This piece links the foot of an electric actuator to its floor joint. A 30 mm hardened pin, 104 mm long, passes through it and through the joint's head, which is 62 mm wide over its thrust washers and 30 mm in radius. The joint's shaft is 57 mm thick behind the head and stands at 87 to 141 degrees to the actuator as it swings; a bearing block of up to 52 mm radius begins 61 mm along it. At the other end sits the actuator's square motor cage, 186 mm across, whose end plate has a 50 mm centring recess, 3.5 mm deep, and four M10 screws at 46 by 18 mm from the axis, reaching 13 mm beyond the plate. In use the actuator pushes with 15 kN and pulls with 6.8 kN; a runaway stop brings 73 kN of push or 53 kN of pull. 120 a year, for indoor use.

I mill the fork from a block of C45, chrome plated, since 120 a year don't pay for forging dies. The gap is 62.2 mm, 0.2 more than the head with its washers, and its edges have lead-ins so that the washers enter without catching. That leaves two ears of 20.9 mm within the pin's 104 mm. Their bores are 29.97 mm, for a press fit. A 0.8 mm chamfer at both ends of each bore leaves 19.3 mm to bear on the pin, so even 73 kN presses each ear with only about 36,500 / (30 x 19.3) = 63 MPa.

The base face is 112 mm from the pin, which holds the wide cage clear of the bearing block as the actuator leans. The gap's root is rounded to 8.5 mm. Above the ears the body flares from 104 to 124 mm, because the screws at 46 mm need metal outside them; the flare starts in a 12 mm radius.

A 49.9 mm pilot centres the cage. The four M10 threads are 18 mm deep. A 53 kN pull puts 13 kN on each screw.

CAD program (build123d, mm):

```python
"""Lower fork."""

from build123d import *

FIT = 0.1  # play of a spigot, taken off the shaft
LEAD_IN = 0.8
PITCH = {3: 0.5, 4: 0.7, 5: 0.8, 6: 1, 8: 1.25, 10: 1.5, 12: 1.75}  # ISO coarse
EYE_W = 58
PIN_D = 30
WASHER_T = 3
WASHER_SINK = 1
FORK_W, FORK_DEPTH, FORK_ROOT_R, FORK_LEAD_IN = 104, 64, 8.5, 1
FORK_GAP = EYE_W + 2 * (WASHER_T - WASHER_SINK) + 0.2
EAR_BORE = PIN_D - 0.03
LOWER_FORK_L, LOWER_FORK_THROAT, LOWER_FORK_BASE_W, LOWER_FORK_FLARE, FLARE_R = 112, 80, 124, 68, 12
FORK_PILOT_D, FORK_PILOT_L, FORK_TAP = 50, 3, 18
FORK_BOLTS = [(x, y) for x in (-46, 46) for y in (-18, 18)]
LOW, HIGH = (Align.CENTER, Align.CENTER, Align.MIN), (Align.CENTER, Align.CENTER, Align.MAX)


def round_edges(edges, d):
    return edges.filter_by(GeomType.CIRCLE).filter_by(lambda e: abs(e.radius - d / 2) < 0.001)


def tapped(d, depth, pitch=None):
    """A blind tapped hole below z = 0, with its core drilled three pitches deeper."""
    pitch = pitch or PITCH[d]
    with BuildPart() as hole:
        Cylinder(d / 2, depth, align=HIGH)
        Cylinder(round(d - pitch + 0.01, 1) / 2, depth + 3 * pitch, align=HIGH)
    return hole.part


LOWER_FORK_OUTLINE = [(a * x, z) for a, way in ((1, 1), (-1, -1)) for x, z in (
    (FORK_W / 2, 0), (FORK_W / 2, LOWER_FORK_FLARE), (LOWER_FORK_BASE_W / 2, LOWER_FORK_FLARE + (LOWER_FORK_BASE_W - FORK_W) / 2), (LOWER_FORK_BASE_W / 2, LOWER_FORK_L))[::way]]


def fork_body(outline, throat):
    """Two round ears about the x axis, on a base toward +z."""
    with BuildPart() as fork:
        with BuildSketch(Plane.XZ):
            Polygon(*outline, align=None)
        extrude(amount=FORK_DEPTH / 2, both=True)
        Cylinder(FORK_DEPTH / 2, FORK_W, rotation=(0, 90, 0))
        with BuildSketch(Plane.XZ):
            RectangleRounded(FORK_GAP, 2 * throat, FORK_ROOT_R)  # round roots
        extrude(amount=FORK_DEPTH, both=True, mode=Mode.SUBTRACT)
        rim = fork.edges().filter_by_position(Axis.X, -FORK_GAP / 2 - 1, FORK_GAP / 2 + 1).filter_by_position(Axis.Z, -FORK_DEPTH, throat + 1)
        chamfer(rim.filter_by(Axis.Y, reverse=True), FORK_LEAD_IN)
        with Locations(Rot(0, 90, 0)):
            Hole(EAR_BORE / 2)
        chamfer(round_edges(fork.edges(), EAR_BORE), LEAD_IN)
    return fork.part


with BuildPart() as fork:
    add(fork_body(LOWER_FORK_OUTLINE, LOWER_FORK_THROAT))
    fillet(fork.edges().filter_by(Axis.Y).filter_by_position(Axis.Z, LOWER_FORK_FLARE - 1, LOWER_FORK_FLARE + 1), FLARE_R)
    with Locations((0, 0, LOWER_FORK_L)):
        Cylinder((FORK_PILOT_D - FIT) / 2, FORK_PILOT_L, align=LOW)
        chamfer(fork.edges().sort_by(Axis.Z)[-1], LEAD_IN)
        with Locations(*FORK_BOLTS):
            add(tapped(10, FORK_TAP), mode=Mode.SUBTRACT)

result = fork.part
```
